Design the springy band that runs round a cart's nose at ankle height and tells it that it has touched someone. One each, 150 a year.

It is held at both sides on sliders. Their outer faces stand 390.3 mm from the cart's middle, with M4 threads in a pattern 45 long and 44 high, centred 80 above the floor. Measure forward from the rear threads. At 180, a switch on each side has its plunger held in by the band's inner face. A blow on the nose has to bulge the flanks outward by 2 mm, which releases them.

Covers lie 8.7 mm outside the sliders' faces, and the band's screw heads must fit under them too. The covers' spacers leave 94 mm of height.

The foremost hard part of the cart is at 666, and reaches 65 to the left of the middle. Once a switch opens, the cart runs on for 98 mm. Shoes, pallets and cleaning water will all meet the band.

The band must give way, spring back and survive kicks, which suits polycarbonate. It is one strip, 85 mm high to pass between the spacers. At 5 mm thick it leaves 3.7 mm under the covers for large washers and low screw heads.

The nose is a half circle of 390.3 mm inside radius that runs straight into the flanks. Pressed at the front, such a bow spreads at the sides, as the switches need.

The strip is cut flat and bent hot over a form. Bent cold, it would keep a strain of 2.5/393, or 0.6%, and about 15 MPa for good, which invites cracks. The eight 4.5 mm holes are drilled for the same reason, since a laser's edge would start cracks.

The half circle's centre lies 400 mm ahead of the rear threads. The nose therefore reaches 795 mm, but only 790 at 65 to the left, which is 124 ahead of the hard part there. After the 98 mm stop, 26 remain for the band's own bending, which is estimated at 15, so 11 are to spare. With flanks 20 mm shorter the band would bend 14, but only 6 would remain for it, which is 8 too few. Before the cart runs among people, a test must bear out the 15.

The part in CadQuery (millimetres):

```python
"""Bumper band. Its yellow and black stripes are a printed film.

The origin lies on the floor in the cart's middle, 320 behind the rear threads; forward is -x.
"""

import cadquery as cq

T5 = 4.76
CLEAR = {3: 3.4, 4: 4.5, 5: 5.5, 6: 6.6, 8: 9, 10: 11, 12: 13.5}  # ISO 273, medium
SIDE_Y = 385
BAND_Z, BAND_HIGH, BAND_THICK, BAND_CENTRE, BAND_END = 80, 85, 5, -720, -300  # the nose is far enough forward for the cart to stop before a hard part reaches anyone
BAND_SCREWS = [(x, BAND_Z + z) for x in (-365, -320) for z in (-22, 22)]
SLIDER_PLAY = 0.5
BAND_Y = SIDE_Y + SLIDER_PLAY + T5  # inner face
BAND_OUT = BAND_Y + BAND_THICK  # outer face

band = (
    cq.Workplane("XY", origin=(0, 0, BAND_Z))
    .moveTo(BAND_END, BAND_OUT)
    .lineTo(BAND_CENTRE, BAND_OUT)
    .threePointArc((BAND_CENTRE - BAND_OUT, 0), (BAND_CENTRE, -BAND_OUT))
    .lineTo(BAND_END, -BAND_OUT)
    .lineTo(BAND_END, -BAND_Y)
    .lineTo(BAND_CENTRE, -BAND_Y)
    .threePointArc((BAND_CENTRE - BAND_Y, 0), (BAND_CENTRE, BAND_Y))
    .lineTo(BAND_END, BAND_Y)
    .close()
    .extrude(BAND_HIGH / 2, both=True)
)

screw_holes = (
    cq.Workplane("XZ")
    .pushPoints(BAND_SCREWS)
    .circle(CLEAR[4] / 2)
    .extrude(2 * BAND_Y, both=True)
)

result = band.cut(screw_holes)
```
